An operator reads the tilt of a grinding head from a degree scale, and this part marks the reading. It sits on a round cast boss 66 mm in diameter. Behind the part the boss runs into the head's rounded side: it stands clear for 8.4 mm at the part's middle, but for only 7.9 mm at 9 mm to either side. The scale ring, also 66 mm across, faces the boss's edge with a 0.2 mm gap and carries one tick per degree, 0.58 mm apart. Two drive rivets, 2 mm in the shank and 3.6 mm in the head, hold the part; they stand 5 mm from the boss's edge and 12.6 mm apart along the curve. It carries no load but must survive oil, grit and wiping. 500 are needed a year.

With no load to carry, 0.8 mm aluminium sheet is enough. It is laser cut flat and then pressed to the boss's 33 mm radius, so it lies close all round. The press tool is curved tighter than that, as the sheet springs back; rolls would leave most of so short a piece flat.

The plate is 19 mm wide and 7.2 mm high. The 2.5 mm rivet holes pass the 2 mm shanks easily and stay covered by the 3.6 mm heads. About 1.75 mm of metal remains below each hole and 0.95 mm above it, more than the sheet thickness. A plate 8 mm high would run its rear corners about 0.06 mm into the head's side. One 7.5 mm high would clear it by only 0.4 mm, and a sand casting of this size can easily vary by 0.5 mm. At 7.2 mm the corners clear it by 0.7 mm.

A nose 6 mm wide and 2 mm high reaches the boss's edge, next to the ticks. The line engraved on it is 0.15 mm wide, about a quarter of the tick spacing, so half a degree can be judged. The plate's four outer corners are rounded to 0.9 mm so they don't catch a cloth. The nose's two tips stand 0.8 mm proud beside the scale and would catch one if left square, so they are rounded to 0.5 mm.

CAD program (build123d, mm):

```python
"""Tilt pointer."""

from math import cos, degrees, radians, sin
from build123d import *

TILT_RING = (66, 56, 9.5)
POINTER_W, POINTER_H, POINTER_T, POINTER_NOSE, POINTER_HOLE, RIVET_PITCH = 19, 7.2, 0.8, (6, 2), 2.5, 12.6  # the height clears the head's cast side
RIVET_Z = 5
BOSS_D = TILT_RING[0]
UP = (Align.CENTER, Align.CENTER, Align.MIN)


def polar(r, angle, *z):
    return (r * cos(radians(angle)), r * sin(radians(angle)), *z)


def rod(d, z0, z1, mode=Mode.ADD):
    with Locations((0, 0, min(z0, z1))):
        Cylinder(d / 2, abs(z1 - z0), align=UP, mode=mode)


def bore(d, z0, z1):
    rod(d, z0, z1, Mode.SUBTRACT)


def facing(point, way):
    return Location(Plane(point, z_dir=way))


def radial(r, angle, z):
    return facing(polar(r, angle, z), polar(1, angle, 0))


def rivet_places(d):
    """The two rivets of a pointer on a round face about z: the pointer looks along +x, its nose at z = 0."""
    return [radial(d / 2, side * degrees(RIVET_PITCH / d), RIVET_Z) for side in (-1, 1)]


def pointer_outline():
    """The flat pointer: x across, y from its nose."""
    w, (nose_w, nose_h) = POINTER_W / 2, POINTER_NOSE
    with BuildSketch() as flat:
        half = [(nose_w / 2, 0), (nose_w / 2, nose_h), (w, nose_h), (w, POINTER_H)]
        Polygon(*half, *[(-x, y) for x, y in half[::-1]], align=None)
        fillet(flat.vertices().filter_by(lambda v: v.Y > 0), 0.9)
        fillet(flat.vertices().group_by(Axis.Y)[0], 0.5)  # the nose's tips
    return flat.sketch


d = BOSS_D

with BuildPart() as pointer:
    rod(d + 2 * POINTER_T, 0, POINTER_H)
    bore(d, 0, POINTER_H)
    extrude(Plane.YZ * pointer_outline(), amount=d, dir=(1, 0, 0), mode=Mode.INTERSECT)
    with Locations(*rivet_places(d)):
        bore(POINTER_HOLE, -1, 2)
    with Locations((d / 2 + POINTER_T, 0, 0)):
        Box(0.6, 0.15, RIVET_Z + 1, align=UP, mode=Mode.SUBTRACT)

result = pointer.part
```
